One bolt holds a 7 kg dryer rotor on its motor shaft, clamping with about 7 kN, and it must stay in the rotor's hollow stem when undone. From the seat in the stem, a 13.5 mm well runs 11 mm toward the operator; the other way come 8 mm of M8 thread, countersunk to 8.8 mm at the seat, then an 8.5 mm bore, then from 27 mm a 12.7 mm mouth that ends at 40 mm and receives the shaft's 12 mm long nose, tapped M8. The operator has a 6 mm hexagon key, rinse water must not enter the well, and the stem is of 316L; 150 are made a year.

To stay captive, the bolt passes its own thread through the stem's M8 and then slides on a waist. The waist is 6.35 mm, under the thread's 6.65 mm core, and the thread is only 14 mm long, at the tip. Undone, the bolt slides back about 17 mm, which clears the 12 mm nose.

At 7 kN the waist sees 221 MPa. That is past the yield of 316L, so I turn it from 17-4PH in condition H1150. The long waist also stretches, which helps to hold the clamping force.

The 13.4 × 10 mm head fills the well and ends 1 mm below its rim. Its groove squeezes a 1.5 mm O-ring by a fifth against the well's wall. A 0.8 mm radius relieves the corner under the head. The hexagon socket is broached 5 mm deep over a drilled pilot.

The part in CadQuery (millimetres):

```python
"""Centre bolt. Captive: its thread is run through the stem's keeper, in which its waist then slides. Z = 0 is the seat."""

import math

import cadquery as cq

EDGE_BREAK = 0.4
WELL_D = 13.5
BOLT_D = 8
BOLT_L = 40
THREAD_L = 14
THREAD_CHAMFER = 0.8
WAIST_D, WAIST_R, WAIST_RUN = 6.35, 0.8, 1.5
HEAD_D, HEAD_H = WELL_D - 0.1, 10
KEY_AF, KEY_DEPTH, KEY_PILOT_D, KEY_PILOT_DEPTH = 6.05, 5, 6, 5.5  # for a 6 mm hexagon key
ORING_CORD = 1.5
ORING_Z = -7
GROOVE_D, GROOVE_W = WELL_D - 2 * 0.8 * ORING_CORD, 2.15  # squeezes the O-ring by a fifth

head, waist, thread, c = HEAD_D / 2, WAIST_D / 2, BOLT_D / 2, EDGE_BREAK
bolt = (
    cq.Workplane("XZ")
    .moveTo(0, -HEAD_H)
    .lineTo(head - c, -HEAD_H)
    .lineTo(head, c - HEAD_H)
    .lineTo(head, -c)
    .lineTo(head - c, 0)
    .lineTo(waist + WAIST_R, 0)
    .tangentArcPoint((waist, WAIST_R), relative=False)
    .lineTo(waist, BOLT_L - THREAD_L - WAIST_RUN)
    .lineTo(thread, BOLT_L - THREAD_L)
    .lineTo(thread, BOLT_L - THREAD_CHAMFER)
    .lineTo(thread - THREAD_CHAMFER, BOLT_L)
    .lineTo(0, BOLT_L)
    .close()
    .revolve(360, (0, 0, 0), (0, 1, 0))
)
groove = (
    cq.Workplane("XY", origin=(0, 0, ORING_Z - GROOVE_W / 2))
    .circle(WELL_D)
    .circle(GROOVE_D / 2)
    .extrude(GROOVE_W)
)
key = (
    cq.Workplane("XY", origin=(0, 0, -HEAD_H))
    .polygon(6, KEY_AF / math.cos(math.pi / 6))
    .extrude(KEY_DEPTH)
)
pilot = cq.Workplane("XY", origin=(0, 0, -HEAD_H)).circle(KEY_PILOT_D / 2).extrude(KEY_PILOT_DEPTH)

result = bolt.cut(groove).cut(key).cut(pilot)
```
